The drive sprocket of a tracked mower is carried on one side by its gearbox. On the other side, a fixed stub on a 4 mm steel plate must support it.

Take the plate's inner face as zero. The plate has a 12.2 mm hole for the stub. The sprocket's hub holds a self-aligning ball bearing, 15 mm bore and 14 mm wide, lying from 6 to 20 mm inward of that face. Its inner ring must be free to shift 1.5 mm either way, since the welded frame varies. Count on 1,200 N across the stub at the bearing's middle. It works in mud. 1,000 a year.

The bearing has to find its own place along the stub, so there is no nut or ring to hold it. The 14.99 mm journal runs from 4.5 to 21.5 mm, 1.5 mm beyond the bearing at each end, and is turned to between 14.97 and 14.99 mm so that the ring slides. The ring's bore may be as small as 14.992 mm, and h7, which allows 15 mm, could grip it.

A 20 mm collar, 4.5 mm long, seats on the plate and keeps the stub square. Behind it a 12 mm spigot reaches 2 mm into the plate's hole, and is plug-welded from outside. Hence S235, which joins the plate without trouble. A spigot as long as the plate is thick would end flush with the plate's outer face, and leave the weld no room but a gap of 0.1 mm. At 2 mm, it lets the weld fill the outer 2 mm of the hole.

The spigot is the stub's weakest section. With the bearing shifted 1.5 mm inward, 1,200 N at 14.5 mm gives 17.4 N m, and over 170 mm3 that is 102 MPa, under half of yield. Without the collar's help, the arm would grow to 16.5 mm at the spigot's welded end, which makes 117 MPa, still just under half of yield. At the weld's middle it would be 17.5 mm, and the weld's 2 mm grip round the hole would see 90 MPa in shear, where S235 yields at 136 MPa. A 0.5 mm chamfer leads the stub into the bearing.

The model, in CadQuery:

```python
"""Arch stub. Plug-welded into the arched plate, whose inner face lies at z = 0."""

import cadquery as cq

PLATE = 4
SLIP = 0.01
HUB_TO = 50
HUB_BEARING = (15, 35, 14, 21)  # 2202, self-aligning
ARCH_Y = 60
STUB_COLLAR_D, STUB_SPIGOT_D, STUB_FLOAT = 20, 12, 1.5  # the bearing floats on the stub
STUB_SPIGOT_L = 2  # the plug weld fills the rest of the plate's hole

STUB_COLLAR_L = ARCH_Y - PLATE - HUB_TO - STUB_FLOAT

spigot, collar, journal, end = STUB_SPIGOT_D / 2, STUB_COLLAR_D / 2, (HUB_BEARING[0] - SLIP) / 2, STUB_COLLAR_L + HUB_BEARING[2] + 2 * STUB_FLOAT

result = (
    cq.Workplane("XZ")
    .polyline([
        (0, -STUB_SPIGOT_L),
        (spigot, -STUB_SPIGOT_L),
        (spigot, 0),
        (collar, 0),
        (collar, STUB_COLLAR_L),
        (journal, STUB_COLLAR_L),
        (journal, end - 0.5),
        (journal - 0.5, end),
        (0, end),
    ])
    .close()
    .revolve(360, (0, 0, 0), (0, 1, 0))
)
```
